A toy dinosaur's lower jaw is screwed on from outside, under its throat. This part sits inside the head and receives the screws.

1. It lies on a level seat between the two head halves, which close round it from the sides. Datum: the point on the seat, in the middle, where the front screw's axis crosses it.
2. The rear screw's axis crosses 12.4 mm behind. Both axes lean 36° from upright, toward the nose as they rise.
3. Each axis passes down through a 5.5 mm hole in the head's floor. The jaw's sockets, 5.35 mm wide, must bear on square ends 5.0 mm (front) and 5.1 mm (rear) below the seat, measured along the axes.
4. Screws: 2.3 x 8 mm tapping, from below, through 1.6 mm of jaw.
5. Room above the seat: 2.8 mm high, 14.6 mm wide, from 8.5 mm ahead to 19 mm behind.
6. Load: the screws' clamping and knocks in play. 100,000 a year.

The jaw has to come off with a screwdriver, so the thread sits in a separate piece that the head traps, and nothing is cemented across the seam.

- **Plate:** 2.6 mm thick, leaving 0.2 mm under the roof of its slot. It is 14 mm wide in front, to resist rocking, and tapers to 7.9 mm round the rear screw.
- **Bosses:** two, 5.2 mm across, pass the 5.5 mm holes with about 0.1 mm all round and end square to the screws, where the jaw bears.
- **Thread:** the 1.85 mm pilots run right through, about 8.2 mm on the axis. The screw uses 6.4 mm of that, so it cannot bottom.

It is moulded in ABS, which takes tapping screws well. The mould opens along the bosses, not square to the plate. That way bosses and pilots need no side cores, and the plate's slanted top simply becomes a sloping parting.

The part in build123d (millimetres):

```python
"""Jaw anchor. Trapped on the floor of the gullet; its bosses reach out through the seam and take the jaw's screws.

Z runs up along the screws and X toward the rear screw; the brief's datum lies at (47, 0, -5.5).
GULLET_FLOOR is the seat's height above the ground that the toy stands on.
"""

import cmath
import math
from build123d import *

DRAFT = 1
RIB_DRAFT = 0.7
LEAD_IN = 0.3  # the chamfer on pivots and bores
PILOT = 1.85
JAW_AT = -162.5 + 99j
JAW_OPEN = 36
JAW_SCREWS = (47, 57)
JAW_BOSS = 5.2
JAW_ANCHOR, GULLET_FLOOR = (42, 7, 2.6), 122.2  # where it begins along the jaw, its half width and thickness; the seat that it lies on
GULLET_ROWS = [(-133.5, 119, -133.5, 156, 15.8, 4, 5, 0.5), (-120, 119.5, -120, 157, 17.5, 3.4, 5, 0.55), (-105, 120, -105, 158, 18.6, 2.6, 4, 0.6), (-92, 124, -92, 158, 15, 2.2, 3, 0.62)]


def xy(p):
    return (p.real, p.imag) if isinstance(p, complex) else tuple(p[:2])


def polar(length, degrees):
    return cmath.rect(length, math.radians(degrees))


def at(p, z=0, turn=0):
    """The place at plan point p and height z, turned about Z."""
    return Pos(*xy(p), z) * Rot(0, 0, turn)


def slope(height, draft):
    return abs(height) * math.tan(math.radians(draft))


def spun(p, *profile):
    """A half section (radius, z) revolved about the upright through p."""
    section = Wire.make_polygon([(r, 0, z) for r, z in ((0, profile[0][1]), *profile, (0, profile[-1][1]))])
    return at(p) * Solid.revolve(Face(section), 360, Axis.Z)


def stud(p, root, tip, d, draft=RIB_DRAFT):
    """A pivot or peg, d across at its chamfered tip."""
    return spun(p, (d / 2 + slope(tip - root, draft), root), (d / 2, tip - math.copysign(LEAD_IN, tip - root)), (d / 2 - LEAD_IN, tip))


def bore(p, mouth, end, d, draft=0):
    """A hole with a chamfered mouth, d across at its end."""
    wide = d / 2 + slope(end - mouth, draft)
    return spun(p, (wide + LEAD_IN, mouth), (wide, mouth + math.copysign(LEAD_IN, end - mouth)), (d / 2, end))


def pilot(p, mouth, end):
    """The hole for a tapping screw, which comes in at the height mouth."""
    return bore(p, mouth, end, PILOT - 2 * slope(end - mouth, RIB_DRAFT), RIB_DRAFT)


def ring(corners, z, grow):
    """A closed outline at height z, grown outward. Corners are (x, y) for a sharp outline, or circles (x, y, radius) that it is wrapped round."""
    if sum(a[0] * b[1] - a[1] * b[0] for a, b in zip(corners, [*corners[1:], corners[0]])) < -1e-6:
        corners = corners[::-1]
    centres, count = [complex(*c[:2]) for c in corners], len(corners)
    ways = [centres[(k + 1) % count] - centres[k] for k in range(count)]
    point = lambda p: Vector(*xy(p), z)
    if len(corners[0]) == 2:
        out = [-1j * w / abs(w) for w in ways]
        return Wire.make_polygon([point(c + grow * (out[k] + out[k - 1]) / (1 + (out[k] / out[k - 1]).real)) for k, c in enumerate(centres)])
    radii = [c[2] + grow for c in corners]
    out = [w / abs(w) * cmath.rect(1, -math.acos((radii[k] - radii[(k + 1) % count]) / abs(w))) for k, w in enumerate(ways)]
    edges = []
    for k, (c, r) in enumerate(zip(centres, radii)):
        middle = out[k - 1] * cmath.rect(1, cmath.phase(out[k] / out[k - 1]) % math.tau / 2)
        edges.append(Edge.make_three_point_arc(*(point(c + r * n) for n in (out[k - 1], middle, out[k]))))
        edges.append(Edge.make_line(point(c + r * out[k]), point(centres[(k + 1) % count] + radii[(k + 1) % count] * out[k])))
    return Wire(edges)


def tiers(corners, *levels):
    """A solid through one outline at several levels (z, grown by)."""
    return Solid.make_loft([ring(corners, z, grow) for z, grow in levels], ruled=True)


def slab(corners, z0, z1, draft=DRAFT, grow=0):
    """An outline at z0, extruded to z1 and narrowing that way by the draft."""
    if not draft:
        return Solid.extrude(Face(ring(corners, z0, grow)), (0, 0, z1 - z0))
    return tiers(corners, (z0, grow), (z1, grow - slope(z1 - z0, draft)))


def box(x0, x1, y0, y1):
    return [(x0, y0), (x1, y0), (x1, y1), (x0, y1)]


JAW = Pos(JAW_AT.real, 0, JAW_AT.imag) * Rot(0, -JAW_OPEN, 0)


def in_jaw(x, z):
    """The height in the jaw's frame, so far along the jaw, of what lies z above the floor."""
    return (z - JAW_AT.imag - polar(x, JAW_OPEN).imag) / polar(1, JAW_OPEN).real


def jaw_joint(x):
    """Where a boss of the jaw anchor ends, and the jaw bears on it."""
    return round(in_jaw(x, GULLET_ROWS[1][1] - 1.4), 1)


first, half, thick = JAW_ANCHOR
outline = [(first + 2, 2 - half, 2), (JAW_SCREWS[1], 0, JAW_BOSS / 2 + 1.5), (first + 2, half - 2, 2)]
level = lambda z0, z1: JAW.inverse() * slab(box(-150, -80, -30, 30), z0, z1, 0)
with BuildPart() as anchor:
    add(slab(outline, in_jaw(first, GULLET_FLOOR + thick) + 1, -25, RIB_DRAFT) & level(GULLET_FLOOR, 140))
    add([stud((x, 0), jaw_joint(x) + 12, jaw_joint(x), JAW_BOSS) for x in JAW_SCREWS])
    add(level(GULLET_FLOOR + thick, 150), mode=Mode.SUBTRACT)
    add([pilot((x, 0), jaw_joint(x), jaw_joint(x) + 10) for x in JAW_SCREWS], mode=Mode.SUBTRACT)

result = anchor.part
```
